A robot's 28 mm cable harness leaves the turntable through a clamp and then hangs in a free loop. The clamp has to aim it away from the moving arm. This part carries the clamp.

Datum: midway between two M6 threads in the turntable's milled flat, which lie at (0, ±35). The flat is 32 mm wide in x, and beyond it, toward +x, the turntable ends.

- Clamp: 30 × 59 mm foot, centred at (35, −35), 20 mm above the flat, and turned 30° clockwise seen from above. Its two M6 screws stand 40 mm apart along the long side and reach 8 mm below the foot.
- A hex key must reach the turntable's screws before the clamp is fitted, and their heads must clear it.
- Harness pull: up to 100 N.
- 100 needed yearly.

The clamp sits off the flat, 20 mm up and at an angle. A single thick plate gives all three: its thickness is the height, and the angle lies in the hole pattern. Its outline is laser cut from 20 mm S235, with no bend or weld to hold to an angle. The four holes are too narrow for a laser in plate this thick, so they are drilled: 6.6 mm for the turntable's screws, and 5 mm under the clamp's threads.

The outline has five sides. A strip 94 mm long covers the two turntable screws. From there it widens toward +x, and its outer edge runs parallel to the turned clamp with 2 mm to spare. Cut this way it weighs just under 1 kg.

Two plain holes at (0, ±35) take the turntable's M6 screws. The nearer head stays about 10 mm clear of the clamp's foot. The clamp's own holes are tapped right through, which is simpler than a blind thread and leaves more than the 8 mm needed. The corners are rounded to 5 mm, since the harness swings close by. At 100 N the overhang is of no concern in steel this thick.

The model, in build123d:

```python
"""Clamp spacer."""

from collections import namedtuple
from build123d import *

Bolts = namedtuple("Bolts", "m length grip points")  # cap screws; grip lies between the head and the joint face
FORE = (1, 0, 0)
UP = (0, 0, 1)


def facing(way, x=0, y=0, z=0):
    """The plane through (x, y, z) that looks that way."""
    return Plane((x, y, z), x_dir=UP if way[0] else FORE, z_dir=way)


CLEARANCE = {3: 3.4, 4: 4.5, 5: 5.5, 6: 6.6, 8: 9, 10: 11, 12: 13.5, 16: 17.5, 20: 22}
CLAMP_H = 21
CLAMP_BOLTS = Bolts(6, 50, 2 * CLAMP_H, [(0, -20), (0, 20)])
CLAMP_SPACER_T = 20
TABLE_BOLTS = Bolts(6, 30, CLAMP_SPACER_T, [(0, -35), (0, 35)])
CLAMP_SPACER = [(-12, 47, 5), (-12, -47, 5), (34, -71, 5), (66, -17, 5), (12, 47, 5)]
SPACER_CLAMP = facing(UP, 35, -35, CLAMP_SPACER_T).rotated((0, 0, -30))  # it aims the harness away from the moving arm


def outline(points, plane=Plane.XY):
    """A polygon; a third number rounds that corner."""
    area = sum(a[0] * b[1] - a[1] * b[0] for a, b in zip(points, [*points[1:], points[0]]))
    with BuildSketch(plane) as sketch:
        Polygon(*[p[:2] for p in points][::1 if area > 0 else -1], align=None)
        for x, y, radius in (p for p in points if len(p) == 3):
            fillet(sketch.vertices().sort_by_distance((x, y, 0))[0], radius)
    return sketch.sketch


def discs(d, plane=Plane.XY, points=((0, 0),)):
    with BuildSketch(plane) as sketch:
        with Locations(*points):
            Circle(d / 2)
    return sketch.sketch


def plate(sketch, thick, *holes):
    """A flat piece; each further sketch goes through it."""
    with BuildPart() as flat:
        extrude(sketch, thick)
        for hole in holes:
            extrude(hole, thick, mode=Mode.SUBTRACT)
    return flat.part


def clear(bolts):
    return discs(CLEARANCE[bolts.m], points=bolts.points)


result = plate(outline(CLAMP_SPACER), CLAMP_SPACER_T, clear(TABLE_BOLTS), discs(CLAMP_BOLTS.m, SPACER_CLAMP.offset(-CLAMP_SPACER_T), CLAMP_BOLTS.points))
```
